Frame of a bolt-in wafer slide. Positions (x,y) in mm from the deck's front middle; y rearward, z up.

- Host, z −12: M4 (±50.5,30/150); 4 mm dowels (50.5,45/135).
- Rail, 24 wide, z 20, y 8–218: five M3, y 43.5–203.5. Belt teeth: x ±14.7.
- Drive (0,229): two 13×5 bearings, 1 mm spacer; retainer, three M2 on 17.5.
- Motor bracket: M4 (±9,198.5), 3 mm dowels (±10.5,206).
- Idler (0,22): flanges 36, z 2–14, slides 6 back, 2 forward; plate x −44–7, 20 wide, z −4.5; M4 (−37/−24,22).
- M3: jack block (−48,46/57), stops (24.5,18/24/214/220), board (40,52/130/208), connector (±11.5,130), manifold (−38/−30,198.5).
- M4: cover (±50,5.5), (±44,248.5); optics (±78.5,215), 3 mm dowels (±78.5,226); clips (±15.5/±27.5,170); standoffs (±45,176).
- Hood, edge M3, z −6: (±85,220), (±60.5,255).
- Joined vacuum ports: M5 (−66,198.5), M5 below (−50.5,198.5), manifold (−49,198.5).
- Filter plugs below: M16×1.5 (−37,52/230).
- Wires: (±69.5,230.5), (40,233), (24.5,141); trimmer (40,113).
- Push 24 N, belt 54 N.
- Alcohol-wiped; 1.2 kg; 120 yearly.

The base must carry every unit at its own height and stay under 1.2 kg. A solid block of 170 × 255 × 34 mm weighs 4.0 kg, so most of it would become chips. I sand-cast it in A356, mill the working faces and nickel-plate it.

A spine lifts the rail to z 20 between the belt's runs. Its wider side reaches 13.5 mm from the centre, 1.2 mm inside the belt's teeth. A 2 mm high edge on that side aligns the rail. Slid back, the idler's flange reaches y 46, past the spine's nose at 40.5, so a scoop there runs to 46.5.

The plate is 12 mm thick: 11 mm for bearings and spacer, and a 1 mm lip above them.

From below, a cast hollow reduces the 32 mm section under the rail to 18 mm. Shallow pockets, 4 mm deep with 10° draft, save more weight. A rib and bosses keep metal round the switch port. One cross drilling from the left edge joins the vacuum ports.

The model, in FreeCAD:

```python
"""Base. Origin: middle of the deck's front edge."""

import math
import FreeCAD as App
import Part
from FreeCAD import Vector

PITCH = {2: 0.4, 2.5: 0.45, 3: 0.5, 4: 0.7, 5: 0.8, 16: 1.5}
CLEAR = {2: 2.4, 2.5: 2.9, 3: 3.4, 4: 4.5}
M3_BORE_D = 6.5
M2_DEPTH, M3_DEPTH, M4_DEPTH, PORT_DEPTH = 5, 7, 7.5, 4.8  # blind threads
LEAD_IN = 0.5
BASE_W, BASE_L, BASE_T, BASE_CHAMFER = 110, 255, 12, 0.5
WING_W, WING_Y, WING_R, REAR_R = 170, 176, 4, 2
LEDGE_Y, LEDGE_DROP = 189, 3
SPINE_X, SPINE_Y, SPINE_H, SPINE_R = (-13.5, 12), (40.5, 210), 20, 1
UNDERCUT_D, UNDERCUT_L, UNDERCUT_Z = 40, 6, (1.5, 14.5)  # the idler slides back under the spine's nose
DATUM_H = 2  # the rail lies against a datum edge on the spine's left
HOLLOW_W, HOLLOW_Y, HOLLOW_DEPTH = 14, (50, 197), 14  # the spine is hollow from below
HOLLOW_R, HOLLOW_DRAFT = 6, 3
POCKET_DEPTH, POCKET_R, POCKET_FILLET, POCKET_DRAFT = 4, 7, 3, 10
FRONT_POCKET_X, FRONT_POCKET_Y = (16, 46), (32, 162)
REAR_POCKET_X, REAR_POCKET_Y = (16, 76), (184, 241)
PORT_BOSS_D, PORT_BOSS_PITCH = 17, 16
PORT_RIB_W, PORT_RIB_R = 11, 5
WIRE_HOLE_X, WIRE_HOLE_Y, WIRE_HOLE_W, WIRE_HOLE_L = 69.5, 230.5, 11, 20
CABLE_HOLE, OPTICS_HOLE = (40, 233), (24.5, 141)
CABLE_HOLE_W, CABLE_HOLE_L = 8, 18  # the board's two plugs pass through these
MOUNT_X, MOUNT_Y = 50.5, (30, 150)  # the host's four M4 screws
DOWEL_Y, DOWEL_D, DOWEL_DEPTH = (45, 135), 4, 7  # 4 H7 for the host's dowels
STANDOFF_X = 45
STANDOFF_Y = 176
COVER_L = 254
POST_X, POST_INSET = (50, 44), 5.5  # the cover's posts; the rear pair stands nearer the middle, by the open end of the cover's slot
POSTS = [(s * x, y) for x, y in zip(POST_X, (POST_INSET, COVER_L - POST_INSET)) for s in (-1, 1)]
HOOD_SIDE_SCREW_Y, HOOD_REAR_SCREW_X, HOOD_SCREW_Z = 220, 60.5, -6
HOOD_THREAD = 5.6
RAIL_W = 24
RAIL_Y = (8, 218)
RAIL_FIRST_HOLE, RAIL_PITCH, RAIL_SCREWS = 43.5, 40, 5
RAIL_HOLES = [RAIL_FIRST_HOLE + RAIL_PITCH * k for k in range(RAIL_SCREWS)]
CARRIAGE_Y = 189
STROKE = (-145, 5)
DRIVE_Y, IDLER_Y = 229, 22
BELT_ARM_L = 40
IDLER_PLATE_X = (-44, 7)
IDLER_PLATE_W = 20
IDLER_PLATE_R = 2
IDLER_SCREWS, IDLER_TRAVEL = (-37, -24), (-2, 6)  # forward to take the belt up, back to lay it over the flanges
IDLER_SUNK, IDLER_PLAY, IDLER_POCKET_R = 4.5, 0.2, 3.5
JACK_HOLES = [(-48, 46), (-48, 57)]
STOP_X = 24.5
STOP_WALL = 6
STOP_SCREWS = (9.5, 15.5)
BUMPER_L = 3
BUMPER_HEAD = 2
BUMPER_OUT = 4.5  # from the block to the bolt's head, with the lock nut between
STOP_REACH = BELT_ARM_L / 2 + BUMPER_L + BUMPER_HEAD + BUMPER_OUT + STOP_WALL
STOP_Y = (CARRIAGE_Y + STROKE[0] - STOP_REACH, CARRIAGE_Y + STROKE[1] + STOP_REACH)
DRIVE_BEARING = (6, 8.2, 13, 5)  # 686: bore, inner ring, outside, width
BEARING_LIP, LIP_D = 1, 11
RETAINER_PCD = 17.5
BRACKET_SCREW_X = 9
BRACKET_SCREW_Y = 198.5
BRACKET_PIN_X, BRACKET_PIN_Y = 10.5, 206  # two dowels in its foot keep the motor within 0.08 of the shaft's axis
FOOT_SCREW_X, FOOT_SCREW_Y = 78.5, 215
FOOT_PIN_Y = 226
FOOT_PIN_L = 10
FOOT_PIN_TIGHT = 2.98
BOARD_X = 40
BOARD_SCREWS = (52, 130, 208)
TRIMMER_Y, TRIMMER_HOLE_D = 113, 5  # the wafer channel's gain is set from below, through the base
PANEL_SCREW_X, PANEL_SCREW_Y = 11.5, 130
CLIP_Y, CABLE_X, BUNDLE_X = 170, 6, 37  # a row of four P-clips
CLIP_REACH = 9.5
PORT_Y = 198.5
INLET_X = -66
SWITCH_X = -50.5
DRILLING_D, DRILLING_Z, DRILLING_L = 4.2, -4, 33
PLUG_THREAD, INLET_DEPTH, SWITCH_DEPTH = 6.5, 6.3, 9  # the drilling's plug goes in with thread sealant
RISE_X, RISE_D = -49, 2.5
MANIFOLD_SCREWS, MANIFOLD_SEAT = (-38, -30), -4.5
SUCTION_X = -37
FILTER_Y = (52, 230)
WELL_D, WELL_SEAT_D, WELL_SEAT_Z = 16, 20, -6.5  # the filters are changed from below, through plugged wells M16 x 1.5 in the base
UP = Vector(0, 0, 1)
DOWN = Vector(0, 0, -1)
REAR = Vector(0, 1, 0)
LEFT = Vector(-1, 0, 0)
RIGHT = Vector(1, 0, 0)
SIDES = (-1, 1)


def outward(side):
    return RIGHT if side > 0 else LEFT


def circle_of(pcd, count, start):
    return [(pcd / 2 * math.cos(a), pcd / 2 * math.sin(a)) for a in (math.radians(start + 360 * k / count) for k in range(count))]


def outline(arcs, z, inset=0):
    """A closed wire through arcs (x, y, radius, start, end), with lines between them.

    Clockwise arcs are hollow corners; a radius of 0 gives a sharp one.
    """
    corners = []
    for x, y, radius, start, end in arcs:
        r = radius + inset if start > end else radius - inset
        angles = [math.radians(a) for a in (start, (start + end) / 2, end)]
        corners.append([Vector(x + r * math.cos(a), y + r * math.sin(a), z) for a in angles])
    edges = []
    for last, corner in zip(corners[-1:] + corners, corners):
        if last[2].distanceToPoint(corner[0]) > 1e-6:
            edges.append(Part.LineSegment(last[2], corner[0]).toShape())
        if corner[0].distanceToPoint(corner[2]) > 1e-6:
            edges.append(Part.Arc(*corner).toShape())
    return Part.Wire(edges)


def patch(u, v, radius):
    """The arcs of a rounded rectangle between the limits u and v."""
    (x0, x1), (y0, y1) = sorted(u), sorted(v)
    return [(x0 + radius, y0 + radius, radius, 180, 270),
            (x1 - radius, y0 + radius, radius, 270, 360),
            (x1 - radius, y1 - radius, radius, 0, 90),
            (x0 + radius, y1 - radius, radius, 90, 180)]


def slot(x, y, length, width, turn=0):
    """The arcs of a slot, given its overall length and its angle to the x axis."""
    reach, a = (length - width) / 2, math.radians(turn)
    dx, dy = reach * math.cos(a), reach * math.sin(a)
    return [(x + dx, y + dy, width / 2, turn - 90, turn + 90),
            (x - dx, y - dy, width / 2, turn + 90, turn + 270)]


def plate(arcs, z):
    """An outline extruded between the limits z."""
    return Part.Face(outline(arcs, z[0])).extrude(Vector(0, 0, z[1] - z[0]))


def span(width, middle=0):
    return middle - width / 2, middle + width / 2


def bore(d, depth, x, y, z=0, facing=UP):
    """A flat-bottomed or through hole; its mouth is at x, y, z."""
    return Part.makeCylinder(d / 2, depth, Vector(x, y, z), -facing)


def drilled(d, depth, x, y, z=0, facing=UP):
    """A blind hole with its drill point."""
    point = Part.makeCone(d / 2, 0, 0.3 * d, Vector(x, y, z) - facing * depth, -facing)
    return bore(d, depth, x, y, z, facing).fuse(point)


def tapped(d, depth, *spot):
    """A blind thread, drilled three pitches deeper."""
    return bore(d, depth, *spot).fuse(drilled(d - PITCH[d], depth + 3 * PITCH[d], *spot))


def countersunk(d, head, depth, x, y, z=0, facing=UP):
    sink = Part.makeCone(head / 2, 0, head / 2, Vector(x, y, z), -facing)
    return bore(d, depth, x, y, z, facing).fuse(sink)


def reamed(d, depth, *spot):
    """A blind fit, drilled 0.2 under and 1 deeper."""
    return bore(d, depth, *spot).fuse(drilled(round(d - 0.2, 1), depth + 1, *spot))


def rims(shape, holes):
    """The level edges of these holes in the shape."""
    edges = []
    for hole in holes:
        box = hole.BoundBox
        box.enlarge(0.1)
        edges += [e for e in shape.Edges if e.BoundBox.ZLength < 0.01 and box.isInside(e.CenterOfMass)]
    return edges


RETAINER_SCREWS = circle_of(RETAINER_PCD, 3, 90)
STOP_HOLES = [(STOP_X, y - s * d) for s, y in zip(SIDES, STOP_Y) for d in STOP_SCREWS]
FOOT_HOLES = [(s * FOOT_SCREW_X, FOOT_SCREW_Y) for s in SIDES]
FOOT_PINS = [(s * FOOT_SCREW_X, FOOT_PIN_Y) for s in SIDES]
BRACKET_PINS = [(s * BRACKET_PIN_X, BRACKET_PIN_Y) for s in SIDES]
WIRE_HOLES = [(s * WIRE_HOLE_X, WIRE_HOLE_Y) for s in SIDES]
CABLE_HOLES = [(*CABLE_HOLE, 0), (*OPTICS_HOLE, 90)]  # x, y, angle
BOARD_HOLES = [(BOARD_X, y) for y in BOARD_SCREWS]
MOUNT_HOLES = [(s * MOUNT_X, y) for s in SIDES for y in MOUNT_Y]
STANDOFF_HOLES = [(s * STANDOFF_X, STANDOFF_Y) for s in SIDES]
CLIPS = [s * x for s in SIDES for x in (BUNDLE_X - CLIP_REACH, CABLE_X + CLIP_REACH)]  # x of the screw
UNDER_M4 = MOUNT_HOLES + [(x, CLIP_Y) for x in CLIPS] + [(s * BRACKET_SCREW_X, BRACKET_SCREW_Y) for s in SIDES]
UNDER_M3 = [(s * PANEL_SCREW_X, PANEL_SCREW_Y) for s in SIDES]
IDLER_SHIFT, IDLER_ADJUST = sum(IDLER_TRAVEL) / 2, IDLER_TRAVEL[1] - IDLER_TRAVEL[0]
UNDERCUT_Y = SPINE_Y[0] + UNDERCUT_L - UNDERCUT_D / 2
WELLS = [(SUCTION_X, y) for y in FILTER_Y]
IDLER_POCKET = ((IDLER_PLATE_X[0] - IDLER_PLAY, IDLER_PLATE_X[1] + IDLER_PLAY),
                span(IDLER_PLATE_W + IDLER_ADJUST + 2 * (IDLER_POCKET_R - IDLER_PLATE_R), IDLER_Y + IDLER_SHIFT))


def base_plan():
    x, wing = BASE_W / 2, WING_W / 2
    return [(-x, 0, 0, 0, 0),
            (x, 0, 0, 0, 0),
            (x + WING_R, WING_Y - WING_R, WING_R, 180, 90),
            (wing - WING_R, WING_Y + WING_R, WING_R, -90, 0),
            (wing - REAR_R, BASE_L - REAR_R, REAR_R, 0, 90),
            (REAR_R - wing, BASE_L - REAR_R, REAR_R, 90, 180),
            (WING_R - wing, WING_Y + WING_R, WING_R, 180, 270),
            (-x - WING_R, WING_Y - WING_R, WING_R, 90, 0)]


def port_bosses():
    """The arcs round two bosses on a rib; the vacuum switch takes the front one."""
    boss_r, r = PORT_BOSS_D / 2, PORT_RIB_R
    reach = boss_r + r  # from a boss's axis to the centres of the fillets beside it
    side = PORT_RIB_W / 2 + r
    foot = math.acos(side / reach)
    waist = math.asin(PORT_BOSS_PITCH / 2 / reach)
    mouth_y = REAR_POCKET_Y[0] + r
    foot_y = PORT_Y - reach * math.sin(foot)
    waist_x, waist_y = reach * math.cos(waist), PORT_Y + PORT_BOSS_PITCH / 2
    foot, waist = math.degrees(foot), math.degrees(waist)
    return [(SWITCH_X - side, mouth_y, r, -90, 0),
            (SWITCH_X - side, foot_y, r, 0, foot),
            (SWITCH_X, PORT_Y, boss_r, 180 + foot, 180 - waist),
            (SWITCH_X - waist_x, waist_y, r, -waist, waist),
            (SWITCH_X, PORT_Y + PORT_BOSS_PITCH, boss_r, 180 + waist, -waist),
            (SWITCH_X + waist_x, waist_y, r, 180 - waist, 180 + waist),
            (SWITCH_X, PORT_Y, boss_r, waist, -foot),
            (SWITCH_X + side, foot_y, r, 180 - foot, 180),
            (SWITCH_X + side, mouth_y, r, 180, 270)]


def cast_pocket(mouth, depth, draft):
    top = depth - BASE_T
    inset = depth * math.tan(math.radians(draft))
    pocket = Part.makeLoft([outline(mouth, -BASE_T), outline(mouth, top, inset)], True, True)
    return pocket.makeFillet(POCKET_FILLET, [e for e in pocket.Edges if e.BoundBox.ZMin > top - 0.01])


def base_pockets():
    """The rooms that are cast into the base's underside."""
    mouths = [patch([s * x for x in FRONT_POCKET_X], FRONT_POCKET_Y, POCKET_R) for s in SIDES]
    left, right = [patch([s * x for x in REAR_POCKET_X], REAR_POCKET_Y, POCKET_R) for s in SIDES]
    mouths += [left[:1] + port_bosses() + left[1:], right]
    hollow = patch(span(HOLLOW_W), HOLLOW_Y, HOLLOW_R)
    return [cast_pocket(mouth, POCKET_DEPTH, POCKET_DRAFT) for mouth in mouths] + [cast_pocket(hollow, HOLLOW_DEPTH, HOLLOW_DRAFT)]


base = plate(base_plan(), (-BASE_T, 0))
base = base.makeChamfer(BASE_CHAMFER, [e for e in base.Edges if e.CenterOfMass.y < 0.01])
# the wings' lower ledges
base = base.cut([plate(patch((s * BASE_W / 2, s * WING_W), (WING_Y - 2 * WING_R, LEDGE_Y), WING_R), (-LEDGE_DROP, 0)) for s in SIDES])
spine = plate(patch(SPINE_X, SPINE_Y, SPINE_R), (0, SPINE_H + DATUM_H))
base = base.fuse(spine).removeSplitter()
# seat for the wide size 12 rail
base = base.cut(Part.makeBox(RAIL_W, RAIL_Y[1] - RAIL_Y[0], DATUM_H, Vector(-RAIL_W / 2, RAIL_Y[0], SPINE_H)))
base = base.cut(bore(UNDERCUT_D, UNDERCUT_Z[1] - UNDERCUT_Z[0], 0, UNDERCUT_Y, UNDERCUT_Z[1]))
base = base.cut(base_pockets())
base = base.cut(plate(patch(*IDLER_POCKET, IDLER_POCKET_R), (-IDLER_SUNK, 0)))
# ways for the wires
ways = [plate(slot(x, y, WIRE_HOLE_L, WIRE_HOLE_W, 90), (-BASE_T, 0)) for x, y in WIRE_HOLES]
base = base.cut(ways)
base = base.makeChamfer(LEAD_IN, [e for e in rims(base, ways) if e.CenterOfMass.z > -0.01])
ways = [plate(slot(x, y, CABLE_HOLE_L, CABLE_HOLE_W, turn), (-BASE_T, 0)) for x, y, turn in CABLE_HOLES]
base = base.cut(ways)
base = base.makeChamfer(LEAD_IN, rims(base, ways))

# from above
holes = [tapped(3, M3_DEPTH, 0, y, SPINE_H) for y in RAIL_HOLES]  # the front one runs out into the undercut after 5.5; its screw must end there, clear of the idler's flange
holes += [tapped(3, M3_DEPTH, x, y) for x, y in JACK_HOLES]
holes += [tapped(4, M4_DEPTH, x, y) for x, y in POSTS + FOOT_HOLES]
holes += [reamed(FOOT_PIN_TIGHT, FOOT_PIN_L / 2 + LEAD_IN, x, y) for x, y in FOOT_PINS]
holes += [bore(3, BASE_T, x, y) for x, y in STOP_HOLES + BOARD_HOLES]
holes += [bore(TRIMMER_HOLE_D, BASE_T, BOARD_X, TRIMMER_Y)]
holes += [bore(4, BASE_T, x, y) for x, y in [(x, IDLER_Y) for x in IDLER_SCREWS] + STANDOFF_HOLES]
holes += [bore(5, PORT_DEPTH, INLET_X, PORT_Y).fuse(bore(DRILLING_D, INLET_DEPTH, INLET_X, PORT_Y))]  # M5 vacuum port
holes += [drilled(RISE_D, -DRILLING_Z, RISE_X, PORT_Y)]  # from the switch port to the manifold
base = base.cut(holes)

# from below
drive = (0, DRIVE_Y, -BASE_T, DOWN)  # 13 H7 for two 686 bearings
holes = [countersunk(DRIVE_BEARING[2], DRIVE_BEARING[2] + 2 * LEAD_IN, BASE_T - BEARING_LIP, *drive).fuse(bore(LIP_D, BASE_T, *drive))]
holes += [tapped(2, M2_DEPTH, x, DRIVE_Y + y, -BASE_T, DOWN) for x, y in RETAINER_SCREWS]
holes += [tapped(3, M3_DEPTH, x, y, -BASE_T, DOWN) for x, y in UNDER_M3]
holes += [tapped(4, M4_DEPTH, x, y, -BASE_T, DOWN) for x, y in UNDER_M4]
holes += [reamed(DOWEL_D, DOWEL_DEPTH, MOUNT_X, y, -BASE_T, DOWN) for y in DOWEL_Y]
holes += [reamed(FOOT_PIN_TIGHT, FOOT_PIN_L / 2 + LEAD_IN, x, y, -BASE_T, DOWN) for x, y in BRACKET_PINS]
for x in MANIFOLD_SCREWS:
    screw = (x, PORT_Y, -BASE_T, DOWN)
    holes.append(bore(M3_BORE_D, BASE_T + MANIFOLD_SEAT, *screw).fuse(bore(CLEAR[3], BASE_T, *screw)))
for x, y in WELLS:
    well = (x, y, -BASE_T, DOWN)
    holes.append(bore(WELL_SEAT_D, BASE_T + WELL_SEAT_Z, *well).fuse(bore(WELL_D, BASE_T, *well)))
switch = (SWITCH_X, PORT_Y, -BASE_T, DOWN)  # M5 switch port
holes += [bore(5, PORT_DEPTH, *switch).fuse(drilled(DRILLING_D, SWITCH_DEPTH, *switch))]
base = base.cut(holes)

# from the edges
cross = (-WING_W / 2, PORT_Y, DRILLING_Z, LEFT)  # cross drilling between the ports
holes = [bore(5, PLUG_THREAD, *cross).fuse(drilled(DRILLING_D, DRILLING_L, *cross))]
holes += [tapped(3, HOOD_THREAD, s * WING_W / 2, HOOD_SIDE_SCREW_Y, HOOD_SCREW_Z, outward(s)) for s in SIDES]
holes += [tapped(3, HOOD_THREAD, s * HOOD_REAR_SCREW_X, BASE_L, HOOD_SCREW_Z, REAR) for s in SIDES]
base = base.cut(holes)

result = base.removeSplitter()
Part.show(result)
```
